Closes the battery bay in the inner flank of a prosthetic knee. Datum: knee axis; x rearward, z up, y from the middle plane toward this cover.
- Bay corners (x,z): (−11,−37) (−25,−50) (−18.5,−103) (−8,−114) (28,−105) (33,−83) (15.5,−54); radius 5. Floor at y 19.6.
- Battery reaches y 28.4.
- Six 3 mm floor holes: (−11,−45) (26.5,−83.5) (23.8,−100) (−2,−107.2) (−14,−97) (−17.3,−70). The wall is 2.5 mm or thicker; a damper moves 1.1 mm behind it.
- Foam seal on the floor's rim, 3 mm wide, 1.5 mm thick, to be pressed to 1 mm.
- Behind the bay, a ledge at y 28.6 runs back to x 39, with a nail notch below. It spans z −75.8 to −92.6 at x 33, and −76.4 to −91.2 at x 39.
- An 11 mm screw head at (26,−65.5), underside y 32.4, laps over the upper edge.
- Rain, knocks. 1,000 a year.

Knocks and repeated opening suit hard TPU, moulded as a 1.8 mm shell. Its broad face lies at y 31.5 to 33, which leaves at least 1.2 mm over the battery there and puts the upper edge under the screw head.

The rim must press the foam evenly, so it doesn't set its own height. Six posts stand on the bay's floor, and the rim ends 1 mm above it, where the foam has its fitted thickness. The rim clears the bay's wall by 0.2 mm.

Each post ends in a peg with a 3.6 mm barb, 2.5 mm down, which springs out behind the wall where that is thin and bites into it where it is thicker. The peg is 3.3 mm long, so its tip stands at most 0.8 mm out and misses the damper.

A tongue reaches back over the ledge to x 38, 0.2 mm above it. With the notch below, it is the place to lift the cover.

Rim and posts have 1° of draft.

The part in build123d (millimetres):

```python
"""Inner side cover.

Origin, x and z are the brief's, but y is reversed: the cover is built at +y, and the last step mirrors it to -y, the inner side.
"""

import functools
import math
from build123d import *

FRAME_HALF = 33
FRONT_TOP, FRONT_LOW = (-37, -26), (-24.5, -136)
CHEEK = [(FRONT_TOP[0], 14.5, FRONT_TOP[1]), (FRONT_LOW[0], 11.5, FRONT_LOW[1]), (-20.5, 31, -20)]
BACK_X = 39
CHANNEL_HALF = 17.1
BAY = [(-11, -37), (-25, -50), (-18.5, -103), (-8, -114), (28, -105), (33, -83), (15.5, -54)]  # side inserts
TONGUE, TONGUE_Y = [(22, -75), (BACK_X - 1, -77), (BACK_X - 1, -90), (22, -95)], 28.6  # it reaches back over the frame
BAY_FLOOR, BAY_R = 19.6, 5
BAY_PEGS = [(-11, -45), (26.5, -83.5), (23.8, -100), (-2, -107.2), (-14, -97), (-17.3, -70)]
GASKET_SET = 1
PEG_D, PEG_L, BARB_D, BARB_AT = 3, 3.3, 3.6, BAY_FLOOR - CHANNEL_HALF  # a barb springs out behind a thin wall and bites in a thick one
GAP = 0.2
SIDE_WALL, SIDE_TOP = 1.8, 31.5
SIDE_RIM, SIDE_TONGUE = BAY_FLOOR + GASKET_SET, TONGUE_Y + GAP  # a side cover seats on its posts
SIDE_FACETS = [[(x, y + 0.5, z) for x, y, z in CHEEK], [(0, SIDE_TOP, -103), (9, SIDE_TOP, -103), (0, FRAME_HALF, -45)],
               [(-8, 28.5, -114), (28, 29.7, -105), (-8, 32, -107)], [(BACK_X, 30.5, -77), (BACK_X, 30.2, -90), (22, 32.2, -84)]]


def side(y):
    """The upright plane at y, with the leg's x and z as its own x and y; it faces the inner side."""
    return Plane.XZ.offset(-y)


def outline(points, radius=0):
    """A face through the points, all corners rounded."""
    face = Face(Wire.make_polygon([(*p, 0) for p in points]))
    face = face if face.normal_at().Z > 0 else Face(Wire.make_polygon([(*p, 0) for p in reversed(points)]))
    return face.fillet_2d(radius, face.vertices()) if radius else face


def half_section(outside, bore=()):
    """Half the section of a turned piece: rows of (diameter, z), or (diameter, z, radius) at the end of an arc, both lists rising."""
    bore = list(bore) or [(0, outside[0][1]), (0, outside[-1][1])]
    edges = []
    for rows in (outside, bore):
        for a, b in zip(rows, rows[1:]):
            p, q = Vector(a[0] / 2, 0, a[1]), Vector(b[0] / 2, 0, b[1])
            if len(b) == 2:
                edges.append(Edge.make_line(p, q))
            else:
                rise = b[2] - math.sqrt(b[2] ** 2 - (q - p).length ** 2 / 4)
                edges.append(Edge.make_three_point_arc(p, (p + q) / 2 + Vector(0, 1, 0).cross(q - p).normalized() * rise, q))
    edges += [Edge.make_line((a[0] / 2, 0, a[1]), (b[0] / 2, 0, b[1])) for a, b in ((outside[0], bore[0]), (outside[-1], bore[-1])) if a[:2] != b[:2]]
    return Face(Wire.combine(edges)[0])


def faceted(facets, inside, inset=0.0, blend=0.0, both=True):
    """A block trimmed by flat facets, each moved in by inset; blend rounds the edges between them."""
    size, inside = 400, Vector(inside)
    solid = Solid.make_box(size, size, size, Plane(inside - Vector(size, size, size) / 2))
    for points in facets:
        for hand in (1, -1) if both else (1,):
            a, b, c = (Vector(x, hand * y, z) for x, y, z in points)
            out = (b - a).cross(c - a).normalized()
            out = out if out.dot(a - inside) > 0 else -out
            if hand == 1 or abs(out.Y) > 1e-6:
                solid = solid.split(Plane(a - out * (inset + blend), z_dir=out), Keep.BOTTOM)
    return solid.solid().offset_3d([], blend, kind=Kind.ARC) if blend else solid


def bay_outline(inset=0.0):
    face = outline(BAY, BAY_R)
    return Face(face.outer_wire().offset_2d(-inset)) if inset else face


def peg(at, way, barbed=True):
    """A moulded peg with a lead-in. A soft one is tight in its hole and has a barb; a plain one only locates."""
    stem = [(PEG_D + 0.1, 0), (PEG_D + 0.1, BARB_AT - 0.15), (BARB_D, BARB_AT), (BARB_D, BARB_AT + 0.2)] if barbed else [(PEG_D - 0.1, 0), (PEG_D - 0.1, PEG_L - 0.5)]
    return Solid.revolve(half_section([*stem, (PEG_D - 0.5, PEG_L)]), 360, Axis.Z).moved(Plane(at, z_dir=way).location)


def side_face(inset=0.0):
    return faceted(SIDE_FACETS, (0, 0, -80), inset, blend=6 - inset, both=False)


def side_body(inset=0.0, tongue=None):
    """A side cover as a solid body; tongue: the y of its tongue's underside."""
    with BuildPart() as body:
        extrude(side(SIDE_RIM) * bay_outline(inset + GAP), amount=-15, taper=1)
        if tongue:
            extrude(side(tongue) * outline(TONGUE, 1), amount=-15)
        add(side_face(inset), mode=Mode.INTERSECT)
    return body.part


@functools.cache
def side_cover():
    with BuildPart() as cover:
        add(side_body(tongue=SIDE_TONGUE))
        add(side_body(SIDE_WALL), mode=Mode.SUBTRACT)
        with BuildSketch(side(BAY_FLOOR)):
            with Locations(*BAY_PEGS):
                Circle(PEG_D / 2 + 0.3)
        posts = extrude(amount=-15, taper=-1, mode=Mode.PRIVATE)
        add(posts & side_face(SIDE_WALL / 2))
        add([peg((x, BAY_FLOOR, z), (0, -1, 0)) for x, z in BAY_PEGS])
    return cover.part


with BuildPart() as cover:
    add(side_cover())
    mirror(about=Plane.XZ, mode=Mode.REPLACE)

result = cover.part
```
